Behind the chamber wall of an incubating shaker, fans blow air down past a heater and back through low slots. This part encloses that path and holds the heater.

Datum: x from the centre plane, y rearward, z up. The wall's rear face is y 537.5.

1. Screws from the wall, M3: (x ±146; z 144, 254, 346, 394).
2. Enclose two fans, 60 mm square and 25 deep, at (±70, 370), and slots over x ±132.5, z 157 to 198.
3. Heater, 232 mm long with 24 mm fins: two M12 necks through the right side at y 565, z 219 and 297. Surface up to 300 °C.
4. Thermal cut-out, right side, y 575, z 370: 16 mm cap, M3 screws 30 apart vertically.
5. Left side, y 565: M8 sensor at z 175; lead grommet, 14 mm hole, at z 326.
6. Heat shield, 1.5 mm sheet between wall and heater, its front face 5 mm behind the wall: M3 screws through both sides at y 551.5, z 243 and 273.
7. M4 earth stud: (146, 188).
8. The case's back leaves 100 mm of depth.

The chamber wall already forms one face, so the duct need only be an open tray screwed against it. I fold it from one 1.5 mm DC01 sheet and zinc-plate it; steel stands the radiant heat beside a 300 °C element.

It is 270 mm wide and 268 high, which takes in both the fans and the slots. At 55 mm deep it leaves 14 mm behind the 24 mm fins and 9 mm between them and the heat shield, so air passes on both sides.

The sides fold forward and then outward into ears. These carry self-clinching nuts, so the screws that hold the duct are driven from the chamber side. Top and bottom fold forward as plain lids and stop 0.3 mm short of the wall, so the ears seat first.

Heater necks and cut-out share the right side, which keeps their mains terminals together outside the air stream. The low-voltage sensor and the fan leads leave on the left.

The model, in CadQuery:

```python
"""Duct."""

import cadquery as cq

HANDS = (-1, 1)
CLEAR = {3: 3.4, 4: 4.5, 5: 5.5, 6: 6.6}  # clearance holes
CLINCH = {3: (4.2, 6.3, 1.5), 4: (5.4, 7.9, 2), 5: (6.4, 8.7, 2), 6: (8.7, 11, 4)}  # self-clinching nuts: shank, body, height
SHEET = 1.5
WALL_Y = 536
WALL_BACK = WALL_Y + SHEET
DUCT_HALF, DUCT_DEEP, DUCT_LOW, DUCT_TOP, EAR = 135, 55, 135, 403, 22
DUCT_Y = WALL_BACK + DUCT_DEEP / 2
FAN_Z = 370
HEATER_Z, HEATER_LEGS, GROMMET_Z, OUTLET_Z, CUT_OUT_CAP, CUT_OUT_HOLES = 258, 78, 326, 175, 16, 30
SHIELD_Y = WALL_BACK + 5

DUCT_SCREWS = [(s * 146, z) for s in HANDS for z in (144, 254)]
BOX_SCREWS = [(s * 146, z) for s in HANDS for z in (346, 394)]
HEATER_NUTS = [(DUCT_Y, HEATER_Z + s * HEATER_LEGS / 2) for s in HANDS]
CUT_OUT = (DUCT_Y + 10, FAN_Z)  # the cut-out's cap stands in the air from the chamber
CUT_OUT_SCREWS = [(CUT_OUT[0], CUT_OUT[1] + s * CUT_OUT_HOLES / 2) for s in HANDS]
SHIELD_SCREWS = [(SHIELD_Y + 9, HEATER_Z + dz) for dz in (-15, 15)]
OUTLET_SENSOR = (DUCT_Y, OUTLET_Z)
GROMMET = (DUCT_Y, GROMMET_Z)
EARTH = (DUCT_HALF + EAR / 2, 188)

inset = 2 * SHEET  # outside radius of the bends
back = WALL_BACK + DUCT_DEEP
middle = (DUCT_LOW + DUCT_TOP) / 2
ear_end = DUCT_HALF + EAR - 2
lip_end = back - DUCT_DEEP + 0.3

# back, side walls and ears
duct = (
    cq.Workplane("XY", origin=(0, 0, DUCT_LOW + inset))
    .moveTo(0, back)
    .lineTo(DUCT_HALF - inset, back)
    .tangentArcPoint((inset, -inset))
    .lineTo(DUCT_HALF, WALL_BACK + inset)
    .tangentArcPoint((SHEET, -SHEET))
    .lineTo(ear_end, WALL_BACK + SHEET)
    .lineTo(ear_end, WALL_BACK)
    .lineTo(DUCT_HALF + SHEET, WALL_BACK)
    .tangentArcPoint((-inset, inset))
    .lineTo(DUCT_HALF - SHEET, back - inset)
    .tangentArcPoint((-SHEET, SHEET))
    .lineTo(0, back - SHEET)
    .close()
    .extrude(DUCT_TOP - DUCT_LOW - 2 * inset)
    .mirror("YZ", union=True)
)

# top and bottom flanges, a little wider beyond the bend
flanges = (
    cq.Workplane("YZ")
    .moveTo(lip_end, DUCT_TOP - SHEET)
    .lineTo(back - inset, DUCT_TOP - SHEET)
    .tangentArcPoint((SHEET, -SHEET))
    .lineTo(back - SHEET, middle)
    .lineTo(back, middle)
    .lineTo(back, DUCT_TOP - inset)
    .tangentArcPoint((-inset, inset))
    .lineTo(lip_end, DUCT_TOP)
    .close()
    .extrude(DUCT_HALF - inset, both=True)
    .union(
        cq.Workplane("XY", origin=(0, lip_end, DUCT_TOP - SHEET))
        .box(2 * (DUCT_HALF - inset + 1.2), back - inset - lip_end, SHEET, centered=(True, False, False))
    )
    .mirror("XY", (0, 0, middle), union=True)
)
duct = duct.union(flanges)

# ears: clinched nuts and the earth stud
ears = cq.Workplane("XZ", origin=(0, WALL_BACK, 0))
duct = duct.cut(ears.pushPoints(DUCT_SCREWS + BOX_SCREWS).circle(CLINCH[3][0] / 2).extrude(-2 * SHEET))
duct = duct.cut(ears.pushPoints([EARTH]).circle(4 / 2).extrude(-2 * SHEET))

# right wall: heater and cut-out
right = cq.Workplane("YZ", origin=(DUCT_HALF, 0, 0))
duct = duct.cut(right.pushPoints(CUT_OUT_SCREWS).circle(CLINCH[3][0] / 2).extrude(-12))
duct = duct.cut(right.pushPoints(HEATER_NUTS).circle(12.5 / 2).extrude(-12))
duct = duct.cut(right.pushPoints([CUT_OUT]).circle((CUT_OUT_CAP + 0.5) / 2).extrude(-12))

# left wall: grommet and outlet sensor
left = cq.Workplane("YZ", origin=(-DUCT_HALF, 0, 0))
duct = duct.cut(left.pushPoints([GROMMET]).circle(14 / 2).extrude(12))
duct = duct.cut(left.pushPoints([OUTLET_SENSOR]).circle(8.2 / 2).extrude(12))

# heat shield screws, through both walls
duct = duct.cut(
    cq.Workplane("YZ").pushPoints(SHIELD_SCREWS).circle(CLEAR[3] / 2).extrude(DUCT_HALF + 1, both=True)
)

result = duct
```
